- This piece turns the forearm of a robot arm through a right angle, from its tube to the wrist joint.
- Datum: the wrist joint's seam and axis. Stay 0.4 mm short of the seam.
- The wrist drive's output flange is Ø66, its face 10 mm in, with six M4 threads on Ø53 and a Ø3 dowel 26.5 mm off the axis. A Ø74 rubber seal sits round it.
- The tube's axis lies 63 mm in. The tube is Ø86 × 2.5 and ends 75 mm from the joint's axis, with a Ø83.4 spigot 15.5 mm long, notched for a Ø3 dowel on the seam's side. Its far wall, 160 to 170 mm from the joint's axis, has two M6 threads, 25 mm to each side and 7 mm towards the cover.
- The cover's plane crosses the joint's axis at 76 mm and rises 27° towards the tube. Its skirt needs a Ø72 opening, and three M3 posts stand 30 mm off the axis.
- A cable of three cores passes from tube to joint.
- Load: up to 90 N m of bending at the tube.
- IP54; 500 a year, on three-axis mills.

The tube can only be pulled on from inside, because its threads are at the far end. That decides the shape: I leave a 9 mm web across the limb and seat two M6 × 140 screws on it, reached through the cover's opening in Ø11 counterbores. They draw the head onto the spigot, and a dowel in the seat's floor fixes its angle.

I mill it from 6061-T6 billet, bores first while the block is square. The flange is held by a 6 mm wall with a Ø39 hole for the cable.

The Ø72 room would leave a heavy barrel, and only a Ø36 hole in the web for the cable. A Ø78 undercut thins the barrel above the wall. A second one, Ø56 and set 20 mm towards the tube, opens the room further into the limb. Both stop at 56 mm height, below the screw seats at 70, so the web stays whole where it is loaded. A shallow window under the cover takes away the thin lip where room and limb bore meet.

CAD program (FreeCAD, mm):

```python
"""Forearm head."""

import math
import FreeCAD as App
import Part
from FreeCAD import Vector

FOREARM = 180
J5_SIDE = 63  # J4 axis to the J5 seam
FACE = 0.4  # each link stops this far short of the seam
LEAD = 0.5  # lead-in chamfer
SLIP = 0.05  # play of a pilot in its seat, and of a bonded fit
DOWEL_GRIP = {3: 0.02, 4: 0.03}
CLEARANCE = {2: 2.4, 3: 3.4, 4: 4.5, 5: 5.5, 6: 6.6, 8: 9}


class Small:
    """J4 to J6."""

    barrel_r = 43
    out_z, flange_d = -10, 66  # output flange
    post_r = 30
    link = (4, 12, 6, 53)  # thread, length, count, circle
    dowel, recess_d, wall_t, wall_bore = (3, 10), 74, 6, 39  # in the link that the output turns


BLEND = 9  # where a limb grows out of a barrel
TUBE_WALL, SPIGOT_L = 2.5, 16
LIMB_DOWEL, LIMB_DOWEL_OUT = (3, 10), 4  # it clocks the forearm's head in a notch of the tube's spigot
HEAD_END = 75  # J5 axis to the forearm's tube
HEAD_TAPER = [(0, 41.9), (40, 42.4), (HEAD_END, Small.barrel_r)]
HEAD_LEAN = [(height, shift, Small.barrel_r) for height, shift in ((FACE, 0), (30, 1.2), (60, 4), (140, 14))]
HEAD_ROOM, HEAD_LIMB_D, HEAD_WAY_D = 72, 75, 36
HEAD_POCKETS = [(2, 78, 40, Small.wall_t - Small.out_z), (20, 56, 28, 28)]  # the undercut above its wall, and the one that opens it into the limb: how far off the axis, diameter, height, floor
HEAD_WINDOW = (27, 48, 15, 93)  # likewise; under the cover, it cuts the lip of the limb's bore back to a land of 1.5
TIE_SCREW, TIE_AT, TIE_SINK, HEAD_WEB = (6, 140), (7, 25), 11, 9  # two screws draw the head to the tube's far wall, through the head's cover opening

COVER_SLOPE = 27  # the rim lies in one plane
HEAD_CUT = 76
POST_ANGLES = (180, 60, 300)
X, Y, Z = Vector(1, 0, 0), Vector(0, 1, 0), Vector(0, 0, 1)


def polar(r, angle):
    return r * math.cos(math.radians(angle)), r * math.sin(math.radians(angle))


def ring_of(count, circle, start=0):
    return [polar(circle / 2, start + 360 * k / count) for k in range(count)]


def bore(at, steps):
    """A stepped bore sunk into the face at: (diameter, depth), with a third figure where the step has a lead-in."""
    corners, top = [(0, 0)], 0
    for d, depth, *lead in steps:
        corners += [(d / 2 + lead[0], -top), (d / 2, -top - lead[0])] if lead else [(d / 2, -top)]
        corners.append((d / 2, -depth))
        top = depth
    corners += [(0, -top), (0, 0)]
    profile = Part.Face(Part.makePolygon([Vector(r, 0, z) for r, z in corners]))
    solid = profile.revolve(Vector(0, 0, 0), Z, 360)
    solid.Placement = at
    return solid


def pocket(off, d, height, floor):
    """An undercut in a barrel's room, so far off its axis towards the limb."""
    return Part.makeCylinder(d / 2, height, Vector(off, 0, floor), Z)


def socket_holes(size):
    """The holes in the wall that is screwed to an output flange."""
    patterns = [
        (ring_of(*size.link[2:], 180 / size.link[2]), CLEARANCE[size.link[0]]),
        ([(size.link[3] / 2, 0)], size.dowel[0] + SLIP),
        ([polar(size.post_r, angle) for angle in POST_ANGLES], 3),
    ]
    return [Part.makeCylinder(d / 2, size.wall_t, Vector(x, y, -size.out_z), Z) for points, d in patterns for x, y in points]


def limb_section(rows, height):
    """Half section of a limb that leaves its barrel along X at this height."""
    points = [Vector(x, 0, height - r) for x, r in rows]
    spline = Part.BSplineCurve()
    spline.interpolate(points)
    sides = Part.makePolygon([points[-1], Vector(rows[-1][0], 0, height), Vector(rows[0][0], 0, height), points[0]])
    return Part.Face(Part.Wire([spline.toShape()] + sides.Edges))


def head_skin():
    """A barrel with a limb blended into its flank, cut off on the slope for its cover."""
    sections = []
    for height, shift, radius in HEAD_LEAN:
        centre = Vector(shift, 0, height)
        circle = Part.makeCircle(radius, centre, Z)
        circle.rotate(centre, Z, 180)  # the seam lies away from the limb
        sections.append(Part.Wire([circle]))
    barrel = Part.makeLoft(sections, True, False, False, 8)
    limb = limb_section(HEAD_TAPER, J5_SIDE).revolve(Vector(0, 0, J5_SIDE), X, 360)
    skin = barrel.fuse(limb)

    # only the joint of barrel and limb is curved in all three directions
    joint = [e for e in skin.Edges if min(e.BoundBox.XLength, e.BoundBox.YLength, e.BoundBox.ZLength) > 1]
    skin = skin.makeFillet(BLEND, joint)

    above = Part.makeBox(400, 400, 200, Vector(-200, -200, 0))
    above.Placement = App.Placement(Vector(0, 0, HEAD_CUT), App.Rotation(Y, -COVER_SLOPE))
    return skin.cut(above)


def limb_dowel(end_x, radius):
    """The dowel's hole in the floor of a tube's seat, on the side away from the cover."""
    d, length = LIMB_DOWEL
    depth = length - LIMB_DOWEL_OUT
    start = Vector(end_x - SPIGOT_L, 0, J5_SIDE + TUBE_WALL / 2 + d / 2 + 0.1 - radius)
    reamed = d - DOWEL_GRIP[d]
    drill = round(reamed - 0.2, 1)
    return [
        Part.makeCylinder(reamed / 2, depth, start, -X),
        Part.makeCylinder(drill / 2, depth + 1, start, -X),
        Part.makeCone(drill / 2, 0, 0.3 * drill, start - X * (depth + 1), -X),
    ]


WALL_Z = Small.wall_t - Small.out_z  # the inner face of the wall that is screwed to an output flange
TIE_POINTS, TIE_SEAT = [(TIE_AT[0], side * TIE_AT[1]) for side in (1, -1)], TIE_SCREW[1] + 0.5 - Small.out_z
WEB_X = FOREARM - TIE_SEAT + HEAD_WEB
HEAD_SOCKET = App.Placement(Vector(0, 0, FACE), App.Rotation(X, 180))
HEAD_LIMB = App.Placement(Vector(HEAD_END, 0, J5_SIDE), App.Rotation(Y, 90))
HEAD_BORES = [
    bore(HEAD_SOCKET, [(Small.recess_d, -Small.out_z - 5 - FACE, LEAD), (Small.flange_d, -Small.out_z - FACE, LEAD), (Small.wall_bore, WALL_Z - FACE)]),
    Part.makeCylinder(HEAD_ROOM / 2, J5_SIDE + Small.barrel_r - WALL_Z, Vector(0, 0, WALL_Z), Z),
    bore(HEAD_LIMB, [(2 * Small.barrel_r - TUBE_WALL, SPIGOT_L, LEAD), (HEAD_LIMB_D, HEAD_END - WEB_X), (HEAD_WAY_D, HEAD_END - HEAD_ROOM / 2 + 6)]),
]
HEAD_UNDERCUTS, HEAD_RELIEF = [pocket(*sizes) for sizes in HEAD_POCKETS], pocket(*HEAD_WINDOW)
HEAD_HOLES, HEAD_DOWEL = socket_holes(Small), limb_dowel(HEAD_END, Small.barrel_r)
TIE_HOLES = []
for up, y in TIE_POINTS:
    TIE_HOLES += [
        Part.makeCylinder(TIE_SINK / 2, WEB_X - HEAD_WEB - HEAD_ROOM / 4, Vector(HEAD_ROOM / 4, y, J5_SIDE + up), X),
        Part.makeCylinder(CLEARANCE[TIE_SCREW[0]] / 2, HEAD_WEB, Vector(WEB_X, y, J5_SIDE + up), -X),
    ]

head = head_skin()
for tool in [*HEAD_BORES, *HEAD_UNDERCUTS, HEAD_RELIEF, *HEAD_HOLES, *HEAD_DOWEL, *TIE_HOLES]:
    head = head.cut(tool)

result = head.removeSplitter()
Part.show(result)
```
